A 60 mm mecanum wheel is split square to its axle, and this half faces the motor; z = 0 at the split and runs toward the motor. Nine rollers, 12 mm thick and 8.8 mm at the ends, with treads 26.4 mm long on cores 26.8 mm long, sit at z = 0 on a 24 mm radius; the one on +x points 45° between +y and +z. Their 2 mm pins stand in the other half and reach 15.75 mm from the middle. That half has keyways 6.2 mm wide and 7.3 mm deep at 36°, 180° and 324°, between radii 15.4 and 17.3 mm, and five 1.7 mm pilot holes on a 13.8 mm radius from +x on, for 2.2 x 8 mm screws. Up to 0.08 N m comes through a spigot 5 mm long, 6.5 mm across and 5 mm over flats, whose shoulder stops at z = 5.5 mm. The wheel carries 9.7 N. Yearly need: 60,000.

All nine pins have to find their pockets at once, so guidance comes first. Three keys, 6 mm wide and 7 mm long with chamfered tips, run into the keyways. Their uneven spacing allows one position only. The pockets open along the axle with sides that flare by 12°, and leave the seated pin 0.1 mm of play across.

Everything then draws along the axle, so the half is moulded in ABS without slides. The lobes give the treads 0.5 mm of room and stay 0.9 mm inside the rolling circle.

The drive socket is 6.7 mm across and 5.2 mm over its flats at the narrow end, with a slight draft. It is 5.5 mm deep, so the spigot's shoulder seats before its tip reaches the other half. The screw heads sink into 4.6 mm wells with 1.8 mm floors, which leaves 6.2 mm of each screw in the other half.

The model, in CadQuery:

```python
"""Right inner half."""

import math
import cadquery as cq

WHEEL_D = 60
ROLLERS, ROLLER_ANGLE = 9, 45
ROLLER_D, ROLLER_END_D, ROLLER_L = 12, 8.8, 26.4  # seen along the axle, the nine barrels make the wheel's circle
ROLLER_PITCH_R = (WHEEL_D - ROLLER_D) / 2
ROLLER_GAP = 0.5  # between tread and wheel half
CORE_L = 26.8
PIN_D, PIN_L = 2, 32
PIN_SEAT, PIN_PRESS = 2.6, 0.1  # depth and interference of the outer half's pocket, which grips it
PIN_PLAY, PIN_END_PLAY, HEEL_PLAY = 0.1, 0.3, 0.15  # its free end in the inner half's pocket: across, along, and to the wall that runs along the axle
POCKET_LAND, POCKET_FLARE = 0.4, 12  # past the pin's middle a pocket's sides run straight, then open by this angle to lead it in
HEEL_FLAT, HEEL_BEVEL = 0.65, 45  # from this far outside the pin's middle a pocket's corner is bevelled, which leaves a wall to the lobe's tip
END_PLAY = 0.5  # the core between the lobes
LEAD_IN = 0.3
DRAFT, FIT_DRAFT = 1, 0.6
HALF_W = 15
LOBE_PITCH = 360 / ROLLERS
LOBE_FACE = (CORE_L + END_PLAY) / 2  # along the pin, from the roller's middle
PIN_FOOT = LOBE_FACE + PIN_SEAT  # likewise, its pressed end
CREST_R, RING_CURVE_R = 17.8, 9  # the ring curves away outward from its crest
RIDGE_ANGLE, RIDGE_FROM_R, RIDGE_Z, RIDGE_CURVE_R, RIDGE_BLEND = 21.5, 21.5, 14.7, 3.6, 0.3  # the back of each lobe
LOBE_ROWS = [
    (2, 24.5, 11.0, 9.9),
    (5.5, 23.8, 11.8, 10.8),
    (9, 23.5, 12.2, 11.3),
    (12, 23.8, 12.1, 11.1),
    (13.8, 25.2, 11.4, 9.8),
    (15.2, 27.3, 10.3, 7.6),
    (17.3, 28.7, 9.9, 6.0),
    (20.5, 29.1, 9.8, 5.3),
    (25, 29.0, 9.8, 5.2),
    (30, 28.0, 9.0, 5.9),
    (34.5, 26.6, 9.1, 7.3),
    (38.5, 25.4, 10.0, 8.8),
]
HOLLOW_Z = 12.3  # the ring is cored out from below
HOLLOW = [(0, 1), (0.16, 1), (0.34, 0.93), (0.52, 0.72), (0.67, 0.4), (0.82, 0.12)]  # that hollow's section, in shares of its width and depth
DRUM_R, DRUM_BORE_R, WALL = 17.3, 15.5, 1.8
INNER_RECESS_R, INNER_MOUTH, INNER_FLOOR = 16.2, 0.8, 5.5
SCREWS, SCREW_CIRCLE_R = 5, 13.8
WELL_D, WELL_FLOOR, SCREW_CLEAR_D = 4.6, 1.8, 2.6
HUB_D = 10
SOCKET = (6.7, 5.2)  # diameter and across flats at its narrow end: takes the coupling
SLIP = 0.2  # the slip fit between two mouldings
KEY_ANGLES, KEY_W, KEY_L, KEY_LEAD = (36, 180, 324), 6, 7, 1
CAP_WALL = 1.2


def lean(height, angle=DRAFT):
    return height * math.tan(math.radians(angle))


def polar(radius, angle):
    return radius * math.cos(math.radians(angle)), radius * math.sin(math.radians(angle))


def turned(*points):
    """A solid of revolution about z from (radius, z) corners."""
    return cq.Workplane("XZ").polyline(points).close().revolve(360, (0, 0, 0), (0, 1, 0))


def cone(radius, height, angle=DRAFT):
    """A drafted round that rises from z = 0."""
    return turned((0, 0), (radius, 0), (radius + lean(height, angle), height), (0, height))


def at_screws(solid):
    return (
        cq.Workplane("XY")
        .polarArray(SCREW_CIRCLE_R, 0, 360, SCREWS)
        .eachpoint(lambda loc: solid.val().moved(loc))
    )


def flatted_taper(d, flats, length):
    """A flatted round that rises from z = 0 and grows by the draft of a moulded fit."""
    growth = lean(length, FIT_DRAFT)
    slab = (
        cq.Workplane("YZ")
        .polyline([(-flats / 2, 0), (flats / 2, 0), (flats / 2 + growth, length), (-flats / 2 - growth, length)])
        .close()
        .extrude(d, both=True)
    )
    return cone(d / 2, length, FIT_DRAFT).intersect(slab)


def roller_plane():
    """The first roller's middle: x points away from the axle, z along the pin."""
    along, across = polar(1, ROLLER_ANGLE)
    return cq.Plane((ROLLER_PITCH_R, 0, 0), (1, 0, 0), (0, across, along))


def lobe_rows():
    """The rows over one pitch, with three more between each two, on a smooth curve that runs on into the next lobe."""
    rows = [(angle + lap * LOBE_PITCH, *sizes) for lap in (-1, 0, 1) for angle, *sizes in LOBE_ROWS]
    for _ in range(2):
        rows = [row for four in zip(rows, rows[1:], rows[2:], rows[3:]) for row in (four[1], tuple((9 * (b + c) - a - d) / 16 for a, b, c, d in zip(*four)))]
    return [row for row in rows if 0 <= row[0] - LOBE_ROWS[0][0] <= LOBE_PITCH]


def face_height(r, angle):
    """The show face: the ring's curve, with each lobe's back blended in."""
    ring = HALF_W - max(r - CREST_R, 0) ** 2 / (2 * RING_CURVE_R)
    aside = r * math.radians((angle - RIDGE_ANGLE + LOBE_PITCH / 2) % LOBE_PITCH - LOBE_PITCH / 2)
    ridge = RIDGE_Z - (aside ** 2 + max(RIDGE_FROM_R - r, 0) ** 2) / (2 * RIDGE_CURVE_R)
    blend = RIDGE_BLEND * min((r - CREST_R) / (RIDGE_FROM_R - CREST_R), 1)
    return max(ring, ridge) + (blend * math.log1p(math.exp(-abs(ridge - ring) / blend)) if blend else 0)


def lobe_curves(angle, reach, mid, bottom):
    """Show face and underside in one radial section. They meet in a round nose, on the mould's parting line."""
    outward, run = cq.Vector(*polar(1, angle), 0), 0.8 + 0.8 * (mid - bottom)
    span = reach - run - CREST_R
    face = [(r, face_height(r, angle)) for r in (CREST_R + span * k / 6 for k in range(6))]
    under = [(CREST_R + span * out, bottom + (HOLLOW_Z - bottom) * rise) for out, rise in HOLLOW]
    for out, rise in (polar(1, turn) for turn in (88, 58, 28, 0)):
        r = reach - run + run * out
        face.append((r, mid + (face_height(r, angle) - mid) * rise))
        under.append((r, mid + (bottom - mid) * rise))
    curves = []
    for points, way in ((face, -1), (under, 1)):
        points = [outward * r + cq.Vector(0, 0, z) for r, z in points]
        last = (points[-1] - points[-2]).Length
        ends = [outward * (points[1] - points[0]).Length, outward * lean(last, 3 * DRAFT) + cq.Vector(0, 0, way * last)]
        curves.append(cq.Edge.makeSpline(points, tangents=ends, parameters=list(range(len(points))), scale=False))
    return curves


def lobe_solid():
    """One ninth of the lobed ring."""
    sections = [lobe_curves(*row) for row in lobe_rows()]
    return cq.Solid.makeLoft([
        cq.Wire.assembleEdges([face, under, cq.Edge.makeLine(face.startPoint(), under.startPoint())])
        for face, under in sections
    ])


def keyhole(along, radius, length, flare=0):
    """A round-topped opening, drafted toward the joint between the halves; a flare begins after a short land."""
    x, y = polar(radius, -3 * DRAFT)
    land = POCKET_LAND if flare else length
    side = [(x + lean(land - y, 3 * DRAFT), land)]
    if flare:
        side.append((side[-1][0] + lean(length - land, flare), length))
    outline = (
        cq.Workplane(roller_plane())
        .workplane(offset=along)
        .moveTo(x, y)
        .threePointArc((0, -radius), (-x, y))
    )
    for u, v in [(-u, v) for u, v in side] + side[::-1]:
        outline = outline.lineTo(u, v)
    return outline.close()


def pin_pocket():
    """The blind pocket for the pin's free end. It opens along the axle, so the floor's push falls on its sides."""
    plane = roller_plane()
    tip = PIN_L - PIN_FOOT
    floor = tip + PIN_END_PLAY
    pocket = (
        keyhole(floor, (PIN_D + PIN_PLAY) / 2, ROLLER_D / 2, POCKET_FLARE)
        .extrude(LOBE_FACE - 1 - floor)
        .faces(cq.selectors.DirectionMinMaxSelector(plane.zDir))
        .edges()
        .chamfer(LEAD_IN - PIN_PRESS / 2)
    )
    heel = plane.toWorldCoords((0, PIN_D / 2 - LEAD_IN, tip)) + cq.Vector(0, HEEL_PLAY, 0)
    for origin, normal in (
        (heel, (0, 1, lean(1))),
        (heel + cq.Vector(HEEL_FLAT, 0, 0), (*polar(1, HEEL_BEVEL), lean(1))),
    ):
        beyond = cq.Workplane(cq.Plane(origin, normal=normal)).rect(4 * ROLLER_D, 4 * ROLLER_D).extrude(2 * ROLLER_D)
        pocket = pocket.cut(beyond)
    return pocket


def roller_room():
    """Room for one roller and the end of its pin. The inner half's pocket slips over the pin."""
    sections = [
        keyhole(along, d / 2 + ROLLER_GAP, ROLLER_D / 2 + 1).val()
        for along, d in ((-LOBE_FACE, ROLLER_D), (ROLLER_L / 6, ROLLER_D), (LOBE_FACE, ROLLER_END_D + ROLLER_GAP))
    ]
    return cq.Workplane(obj=cq.Solid.makeLoft(sections, True)).union(pin_pocket())


def lobe_skin(lobe):
    """A lobe's faces without those toward its neighbours and the hub."""
    ends = [cq.Vector(*polar(1, LOBE_ROWS[0][0] + k * LOBE_PITCH + 90), 0) for k in (0, 1)]
    skin = []
    for face in lobe.faces().vals():
        center = face.Center()
        if math.hypot(center.x, center.y) > CREST_R + 0.1 and all(abs(center.dot(end)) > 1e-3 for end in ends):
            skin.append(face)
    return skin


def round_the_wheel(shapes):
    return [
        shape.rotate(cq.Vector(0, 0, 0), cq.Vector(0, 0, 1), k * LOBE_PITCH)
        for k in range(ROLLERS) for shape in shapes
    ]


def hub_disc(skin, z):
    """The flat face that closes the ring of lobes toward the axle, at height z."""
    rim = [e for face in skin for e in face.Edges() if all(abs(math.hypot(v.X, v.Y) - CREST_R) < 0.01 and abs(v.Z - z) < 0.01 for v in e.Vertices())]
    return cq.Face.makeFromWires(cq.Wire.assembleEdges(round_the_wheel(rim)))


def drum_sector(side, section):
    """A piece of the drum's wall at +x, from the (y, z) corners of one side and the (radius, z) corners of its section."""
    return (
        cq.Workplane("YZ")
        .polyline(side + [(-y, z) for y, z in side[::-1]])
        .close()
        .extrude(2 * DRUM_R)
        .intersect(turned(*section).rotate((0, 0, 0), (0, 0, 1), 180))
    )


def drum_key():
    """The inner half's drum runs on past the joint, and is chamfered at its tip."""
    half_w, inside, taper, shoulder = KEY_W / 2, DRUM_BORE_R, lean(KEY_L), KEY_LEAD - KEY_L
    return drum_sector(
        [(half_w, 0), (half_w - taper, shoulder), (half_w - taper - KEY_LEAD, -KEY_L)],
        [(inside, 0), (inside + taper, shoulder), (inside + taper + KEY_LEAD / 2, -KEY_L), (DRUM_R - taper, -KEY_L), (DRUM_R, 0)],
    )


def drum():
    solid, key = cone(DRUM_R, HOLLOW_Z), drum_key()
    for angle in KEY_ANGLES:
        solid = solid.union(key.rotate((0, 0, 0), (0, 0, 1), angle))
    return solid


def wheel_ring():
    """Nine lobes on the drum, with room for the rollers and their pins."""
    lobe = cq.Workplane(obj=lobe_solid()).cut(roller_room())
    skin = lobe_skin(lobe)
    shell = cq.Shell.makeShell([*round_the_wheel(skin), hub_disc(skin, HALF_W), hub_disc(skin, HOLLOW_Z)])
    return cq.Workplane(obj=cq.Solid.makeSolid(shell)).union(drum())


def inner_underside():
    """The room under a half's floor, between drum, hub and the five screw bosses."""
    height, boss_d = INNER_FLOOR - WALL, WELL_D + 2 * CAP_WALL
    ties = (  # ties each boss to the drum
        cq.Workplane("XY")
        .polarArray(SCREW_CIRCLE_R + boss_d / 4, 0, 360, SCREWS)
        .rect(boss_d / 2, boss_d - SLIP)
        .extrude(height, taper=-DRAFT)
    )
    return (
        cone(DRUM_BORE_R, height, -DRAFT)
        .cut(cone(HUB_D / 2, height))
        .cut(at_screws(cone(boss_d / 2, height)))
        .cut(ties)
    )


def inner_recess():
    """The recess, the five screw wells and the socket."""
    mouth_r = INNER_RECESS_R + lean(HALF_W - INNER_FLOOR)
    recess = turned(
        (0, INNER_FLOOR), (INNER_RECESS_R, INNER_FLOOR), (mouth_r, HALF_W - INNER_MOUTH),
        (mouth_r + INNER_MOUTH, HALF_W), (0, HALF_W),
    )
    well = turned(
        (0, 0), (SCREW_CLEAR_D / 2, 0), (SCREW_CLEAR_D / 2 + lean(WELL_FLOOR), WELL_FLOOR),
        (WELL_D / 2 - lean(INNER_FLOOR - WELL_FLOOR), WELL_FLOOR), (WELL_D / 2, INNER_FLOOR), (0, INNER_FLOOR),
    )
    reach = SOCKET[0]
    return (
        recess
        .union(at_screws(well))
        .union(flatted_taper(*SOCKET, INNER_FLOOR))
        .edges(cq.selectors.BoxSelector(
            (-reach, -reach, INNER_FLOOR - 0.1), (reach, reach, INNER_FLOOR + 0.1), boundingbox=True
        ))
        .chamfer(LEAD_IN)
    )


def make_right_inner_half():
    return wheel_ring().cut(inner_underside()).cut(inner_recess())


result = make_right_inner_half()
```
